This slider joins a pump's connecting rod to its plunger stem and takes the rod's side force. It runs in a 65.00 mm bore in cast aluminium, with splash oil. Sizes are from the rod pin's axis.

- Rod: small end 34 mm wide and 46 in diameter at mid-width, tapering to 41.4 at its sides, on a 30.03 x 55 mm pin; the shank swings 10.8° up and down.
- Stem: its 35 mm shoulder lies 50 mm ahead. Behind the shoulder is a 25.06 mm spigot, 20 long, with a groove at mid-length for a 6 mm cross pin 13.5 mm off the axis.
- Room at the ends of the stroke: a seal closes the bore 58 mm ahead; the crank sweeps to 68 mm behind.

Push 25 kN, pull 2 kN, side force 4.8 kN, stroke 65.5 mm at up to 680 rpm. Oil and air mustn't be trapped ahead of it. 900 a year.

It slides on aluminium under side force, so I turn it from C360 brass, which runs well there and cuts easily. At 64.92 mm it has 0.08 mm of play. The body runs from 32 mm behind the pin to 50 mm ahead, long enough to keep the stem straight.

A pocket 35 mm wide and 55 high, open to the rear, takes the rod end with 0.5 mm each side, 0.3 at the rounded corners, and lets the shank swing. The rod pin is pressed into 30 mm eyes. Each has 10 mm of length, so 25 kN gives 42 MPa.

The stem is pressed into a 25 mm bore, 21 mm deep, which stops 4 mm short of the pocket. Thrust goes through the shoulder on the front face, at about 64 MPa. A 6 mm cross hole takes the pin that secures the stem against pull. Two 7 mm holes from the front face to the pocket let oil and air through.

The model, in CadQuery:

```python
"""Crosshead. Origin on the rod pin's axis; z points ahead, x down, y along the pin."""

import cadquery as cq

LEAD = 1
GUIDE_D = 65
SMALL_W = 34
RUNNING = 0.08
WRIST_D = 30
STEM_PIN_D = 6
CROSSHEAD_REAR, CROSSHEAD_FRONT, POCKET, POCKET_FLOOR, BREATHER = -32, 50, (55, SMALL_W + 1, 8.5), 25, (7, 23)
STEM_SPIGOT = (25, 20)
STEM_PIN_X = 13.5

d, rear, front = GUIDE_D - RUNNING, CROSSHEAD_REAR, CROSSHEAD_FRONT

head = (
    cq.Workplane("XY", origin=(0, 0, rear))
    .circle(d / 2)
    .extrude(front - rear)
    .edges("%CIRCLE")
    .chamfer(1)
)

# stem seat: a bore with a lead-in
head = (
    head.faces(">Z")
    .workplane(origin=(0, 0, front))
    .hole(STEM_SPIGOT[0], STEM_SPIGOT[1] + 1)
    .faces(">Z")
    .edges(cq.selectors.RadiusNthSelector(0))
    .chamfer(LEAD)
)

# rod pocket, open to the rear
length, width, corner = POCKET
pocket = (
    cq.Workplane("XY", origin=(0, 0, rear))
    .box(length, width, POCKET_FLOOR - rear, centered=(True, True, False))
    .edges("|Z")
    .fillet(corner)
)
head = head.cut(pocket)

# wrist pin and stem pin holes, right across the guide
wrist_hole = cq.Workplane("XZ").circle(WRIST_D / 2).extrude(GUIDE_D, both=True)
stem_pin_hole = (
    cq.Workplane("XZ")
    .center(STEM_PIN_X, front - STEM_SPIGOT[1] / 2)
    .circle(STEM_PIN_D / 2)
    .extrude(GUIDE_D, both=True)
)
head = head.cut(wrist_hole).cut(stem_pin_hole)

# breathers, from the front face into the pocket
breathers = (
    cq.Workplane("XY", origin=(0, 0, front))
    .pushPoints([(s * BREATHER[1], 0) for s in (-1, 1)])
    .circle(BREATHER[0] / 2)
    .extrude(-(front - POCKET_FLOOR + 1))
)
result = head.cut(breathers)
```
